Wheel centre for a bought off-road tyre on a small inspection rover. Datum: the tyre's middle plane on the axle; positive is outward.

- Tyre: 125 x 60 mm, foam filled. Its beads are glued on a 72 mm diameter, between -26 and +26 mm.
- Drive: a 12 mm hexagon, 6 mm long, ending at -5 mm, with an M4 thread in its end.
- The M4 screw, with a 9 mm washer, goes in from outside by hand.
- Torque up to 2.3 N m; wheel load 33 N, peak 150 N.
- Wet, gritty surroundings.
- 80 a year, with no budget for a mould.

Eighty rims a year and no mould leave printing as the cheap way to a dished, spoked shape. Sintered PA12 is tough and doesn't mind water.

The barrel is 2 mm thick. A flange 2 mm high stops the tyre on the outside. The inner edge has only a 1 mm lip with a lead-in, so the tyre pushes on from that side and its bead drops behind the lip.

The hub has a 12.3 mm hexagon socket, 5 mm deep, and a 5 mm web for the screw to clamp. An 11 mm recess outside lets the washer sit flat.

Six spokes, 7 mm wide, slope 20 mm outward from hub to barrel. At 2.3 N m each passes about 11 N at the barrel, which bends its root to roughly 9 MPa. The 150 N knock needs a test.

CAD program (OpenSCAD, mm):

```openscad
// Rim.

$fn = 192;

M4_CLEAR = 4.5;
HEX_AF = 12;

BEAD_R = 36;
BEAD_Z = 26;
RIM_WALL = 2;
RIM_FLANGE = 2;
RIM_LIP = 1;

HUB_R = 11;
HUB_SOCKET = 5;
HUB_WEB = 5;
HUB_PLAY = 0.3;
HUB_CHAMFER = 0.5;

SPOKES = 6;
SPOKE_W = 7;
SPOKE_T = 6;
SPOKE_DISH = 20;  // the dish is how far the spokes slope outward

bore_r = BEAD_R - RIM_WALL;
end = BEAD_Z + RIM_WALL;
eps = 0.01;

module spokes() {
    intersection() {
        rotate_extrude()
            polygon([
                [HUB_R - 1, -2],
                [bore_r + 1, SPOKE_DISH - 2],
                [bore_r + 1, SPOKE_DISH - 2 + SPOKE_T],
                [HUB_R - 1, SPOKE_T - 2]
            ]);
        linear_extrude(2 * end, center = true)
            for (i = [0 : SPOKES - 1])
                rotate(i * 360 / SPOKES)
                    translate([0, -SPOKE_W / 2])
                        square([BEAD_R, SPOKE_W]);
    }
}

module barrel() {
    rotate_extrude()
        polygon([
            [bore_r, -end],
            [BEAD_R, -end],
            [BEAD_R + RIM_LIP, -end + 1],
            [BEAD_R + RIM_LIP, -BEAD_Z],
            [BEAD_R, -BEAD_Z],
            [BEAD_R, BEAD_Z],
            [BEAD_R + RIM_FLANGE, BEAD_Z],
            [BEAD_R + RIM_FLANGE, end],
            [bore_r, end]
        ]);
}

module hub() {
    rotate_extrude()
        polygon([
            [0, -HUB_WEB - HUB_SOCKET],
            [HUB_R, -HUB_WEB - HUB_SOCKET],
            [HUB_R, SPOKE_T],
            [5.5, SPOKE_T],
            [5.5, 0],
            [0, 0]
        ]);
}

// hexagonal socket, chamfered at its mouth
module hex_socket() {
    flat_r = (HEX_AF + HUB_PLAY) / 2;
    translate([0, 0, -HUB_WEB - HUB_SOCKET - eps]) {
        cylinder(r = flat_r / cos(30), h = HUB_SOCKET + eps, $fn = 6);
        cylinder(r1 = (flat_r + HUB_CHAMFER + eps) / cos(30), r2 = flat_r / cos(30),
                 h = HUB_CHAMFER + eps, $fn = 6);
    }
}

difference() {
    union() {
        spokes();
        barrel();
        hub();
    }
    hex_socket();
    cylinder(d = M4_CLEAR, h = 2 * end, center = true);
}
```
